When a robot vacuum's fan stops, dust must not fall back out of the bin through its inlet. Design the valve that prevents this.

The inlet is an upright channel inside the bin, ending in a flat rim: opening 54 x 10.5, outside 57 x 13.5, both with round ends. Take its centre as the datum, y forward. Two pegs, 3.2 across and 2.5 high, stand level with the rim at (±18, 11.5). The bin's cover lies 15.5 above the rim, and a rib on it comes down to 3 above the rim at y 19. The bin's walls are 25 ahead and 50 to each side.

The valve must open by about 45° in the fan's draught alone, close under its own weight, and shrug off grit and hair. Quantity: 100,000 a year.

The draught is weak, so the valve has to be light and bend without a hinge. Natural rubber sheet, 0.5 mm thick, does both, and a steel-rule die cuts it in one stroke with no mould to pay for.

It is 60 x 24 with 3 mm corners. Two 3.3 mm holes drop over the pegs, and a drop of cyanoacrylate round each peg keeps the draught from lifting the sheet off. The part behind the pegs, about 17 mm long, covers the inlet and overlaps the rim's outside by 1.5 mm at the ends and 0.75 mm at the rear. That part weighs 0.5 g; over the inlet's 5.4 cm², the air needs only some 9 Pa to lift its weight. Bending takes more: held across its full width, and with a modulus of 1.5 MPa, the sheet needs some 30 Pa to turn its free edge up by 45°, so about 40 Pa in all. The draught's pressure is not given, so try the flap in the bin with the fan running; if it opens too little, cut it from 0.3 mm sheet, which bends at about a fifth of the pressure.

At 45° its free edge rises 12 mm, which stays clear of the cover. The front edge ends at y 16.5, short of the cover's rib.

The part in FreeCAD (millimetres):

```python
"""Inlet flap, in the robot's coordinates: the inlet's centre lies at x 0, y 34, its rim at z 20, and +z points down."""

import FreeCAD as App
import Part
from FreeCAD import Vector

CHIMNEY_Z = 20
FLAP_T = 0.5
FLAP_PEGS = [(-18, 45.5), (18, 45.5)]
FLAP = (-30, 30, 26.5, 50.5, 3)
FLAP_HOLE_D = 3.3


def disc(d, x, y, z, height):
    return Part.makeCylinder(d / 2, height, Vector(x, y, z))


def slab(x0, x1, y0, y1, r, z, height):
    box = Part.makeBox(x1 - x0, y1 - y0, height, Vector(x0, y0, z))
    corners = [e for e in box.Edges if e.BoundBox.ZLength > height / 2]
    return box.makeFillet(r, corners)


thickness = FLAP_T
z = CHIMNEY_Z - FLAP_T

piece = slab(*FLAP, z, thickness)
for x, y in FLAP_PEGS:
    piece = piece.cut(disc(FLAP_HOLE_D, x, y, z - 1, thickness + 2))

result = piece
Part.show(result)
```
